- An idle rear wheel turns with this axle, which must also keep the wheel from coming off outward.
- Datum: the hub's outer face; distances run inward.
- Hub: counterbore 7.6 mm wide and 1 mm deep, then a 6 mm hole, keyed from 9.8 to 19.8 mm.
- Two ABS beams with round 6 mm holes, counterbored 7.6 mm wide and 1 mm deep on both faces: 20.0 to 29.8 mm and 30.0 to 39.8 mm.
- A gripping bush from 39.95 to 49.75 mm.
- The opposite wheel's axle ends at 80.1 mm.
- Keyed bores have four slots 2.8 mm wide, 5.9 mm across, with pads 5.74 mm apart.
- The set's other models need it to span eight holes of 10 mm pitch.
- Load: 16 N on the tyre, 9.2 mm from the datum. Floor speed up to 0.5 m/s on a 40 mm wheel, no grease.
- One per car, 30,000 a year.

A head on the outer end stops the hub without another loose part. It is 7.4 mm across and 0.9 mm thick, so it sinks into the hub's counterbore with 0.1 mm to spare. Four notches in its rim follow the flutes, and a small tapered eye sits at its centre.

The bush needs the axle only up to 49.75 mm. The eight-hole span of other models sets the length: 79.6 mm, which still stops 0.4 mm short of the opposite axle.

The shank is 5.8 mm across with four 2.7 mm lobes, to suit the keyed bores. The lobes turn in the beams' round holes with 0.2 mm of play.

I choose POM because it runs dry on ABS. It is injection moulded, with a slide for the head.

The first beam carries the axle only from behind its counterbore, at 21.0 mm. The tyre load acts 21.0 - 9.2 = 11.8 mm outside that edge: 16 x 11.8 = 189 N mm, or 12.6 MPa on 15 mm³.

The model, in CadQuery:

```python
"""Headed axle 8.

z = 0 is the head's outer face, 0.1 mm inward of the hub's outer face; the axle runs inward toward -z.
"""

import math

import cadquery as cq

PITCH = 10
DRAFT = 1
LOBE = 2.7  # width of the four lobes of pins and axles
AXLE, AXLE_SHORT, AXLE_CHAMFER = 5.8, 0.4, 0.4  # diameter; how much shorter than its holes; lead-in
AXLE_HEAD, AXLE_HEAD_HIGH, AXLE_NOTCH, AXLE_EYE = 7.4, 0.9, 1.2, 2.2


def tapered_disc(d, depth, angle=DRAFT):
    """A round plug that has diameter d at z = 0 and narrows toward z = -depth."""
    end = d / 2 - depth * math.tan(math.radians(angle))
    return (
        cq.Workplane("XZ")
        .polyline([(0, 0), (d / 2, 0), (end, -depth), (0, -depth)])
        .close()
        .revolve(360, (0, 0, 0), (0, 1, 0))
    )


def fluted(d, lobe, length):
    """The cross of pins, axles and keyed holes, running toward -z."""
    return (
        cq.Workplane("XY")
        .rect(2 * d, lobe)
        .extrude(-length)
        .union(cq.Workplane("XY").rect(lobe, 2 * d).extrude(-length))
    )


long = 8 * PITCH - AXLE_SHORT

r, c = AXLE / 2, AXLE_CHAMFER
rod = (
    cq.Workplane("XZ")
    .polyline([(0, 0), (0, -long), (r - c, -long), (r, c - long), (r, -c), (r - c, 0)])
    .close()
    .revolve(360, (0, 0, 0), (0, 1, 0))
    .intersect(fluted(PITCH, LOBE, long))
)

notches = (
    cq.Workplane("XY")
    .polarArray(AXLE_HEAD / 2, 45, 360, 4)
    .circle(AXLE_NOTCH / 2 + 0.2)
    .extrude(-AXLE_HEAD_HIGH)
)
head = cq.Workplane("XY").circle(AXLE_HEAD / 2).extrude(-AXLE_HEAD_HIGH).cut(notches)

result = rod.union(head).cut(tapered_disc(AXLE_EYE, AXLE_EYE))
```
